Two fans cool the finned heat sink of a servo drive. We need the piece that holds them at the sink's end and makes them draw air along the fins, not in from the side.

Measure x inward from the fin tips, y from the sink's end toward its middle, and z up from the drive's mounting face. The fins are cut away for the fans from y 0 to 30 and are open at their tips. Both fans are 40 mm square and 20 thick, with a 37.4 mm bore and M3 screws on a 32 mm square; their centres are at x 21.2, z 45 and 105. A sheet cover closes the end from x 46.5 inward and stands 1 mm proud of the sink. Two M4 threads lie behind it at x 51.5, z 37 and 132. A base plate ends at z 4, and the sink's roof edge at z 155. Fingers must stay out of the blades. 500 a year, in a cabinet at 45 °C.

Two walls at a right angle do the job, so the part is one piece of 1 mm DC01, laser cut, folded once and powder coated.

The end wall carries the fans. It laps the cover by 10.5 mm, where two 4.5 mm holes let the M4 screws hold cover and duct together. The fans come off with it when those two screws are out.

The side wall runs along the fin tips to y 58. It closes the 30 mm pocket and 28 mm of the fins in front of it, so the air has to enter further along and pass between the fins. From z 5 to 154 it fills the height between base plate and roof edge, with 1 mm to spare at each end.

The finger guard is cut into the same sheet: six slots per fan, 4 mm wide at 6 mm pitch, 18 to 35 mm long to follow the round bore. No separate grille is needed.

CAD program (CadQuery, mm):

```python
"""Fan duct. x and y run against the brief's: the fin tips are at x 127, the sink's end at y 198. z is the brief's."""

import cadquery as cq

CLEAR = {2.5: 2.9, 3: 3.4, 4: 4.5, 5: 5.5}  # ISO 273 holes
DRIVE_W = 127
DRIVE_D = 198
BOSS_X = 75.5
BOSS_Z = (37, 132)
FAN_PITCH = 32
FAN_X = 105.8
FAN_Z = (45, 105)
SHEET, BEND_R = 1, 1
DUCT_Y, DUCT_X, DUCT_Z = 140, 70, (5, 154)
GUARD_SLOT, GUARD_PITCH, GUARD_LENGTHS = 4, 6, (18, 30, 35, 35, 30, 18)


def end_plane(y):
    """A plane across the drive at y, whose sketch axes are x and z; it looks toward -y, from the fans' end to the sink's middle."""
    return cq.Workplane("XZ", origin=(0, y, 0))


def fan_screws():
    return [(FAN_X + x * FAN_PITCH / 2, z + y * FAN_PITCH / 2) for z in FAN_Z for x in (-1, 1) for y in (-1, 1)]


def duct_openings(y):
    openings = end_plane(y)
    for k, length in enumerate(GUARD_LENGTHS):
        rise = (k - (len(GUARD_LENGTHS) - 1) / 2) * GUARD_PITCH
        openings = openings.pushPoints([(FAN_X, z + rise) for z in FAN_Z]).slot2D(length, GUARD_SLOT)
    return (
        openings.pushPoints(fan_screws())
        .circle(CLEAR[3] / 2)
        .pushPoints([(BOSS_X, z) for z in BOSS_Z])
        .circle(CLEAR[4] / 2)
        .extrude(SHEET)
    )


back = DRIVE_D + SHEET
duct = (
    cq.Workplane("XY", origin=(0, 0, DUCT_Z[0]))
    .moveTo(DRIVE_W, DUCT_Y)
    .lineTo(DRIVE_W + SHEET, DUCT_Y)
    .lineTo(DRIVE_W + SHEET, back - BEND_R)
    .tangentArcPoint((DRIVE_W - BEND_R, back + SHEET), relative=False)
    .lineTo(DUCT_X, back + SHEET)
    .lineTo(DUCT_X, back)
    .lineTo(DRIVE_W - BEND_R, back)
    .tangentArcPoint((DRIVE_W, back - BEND_R), relative=False)
    .close()
    .extrude(DUCT_Z[1] - DUCT_Z[0])
    .cut(duct_openings(back + SHEET))
)

result = duct
```
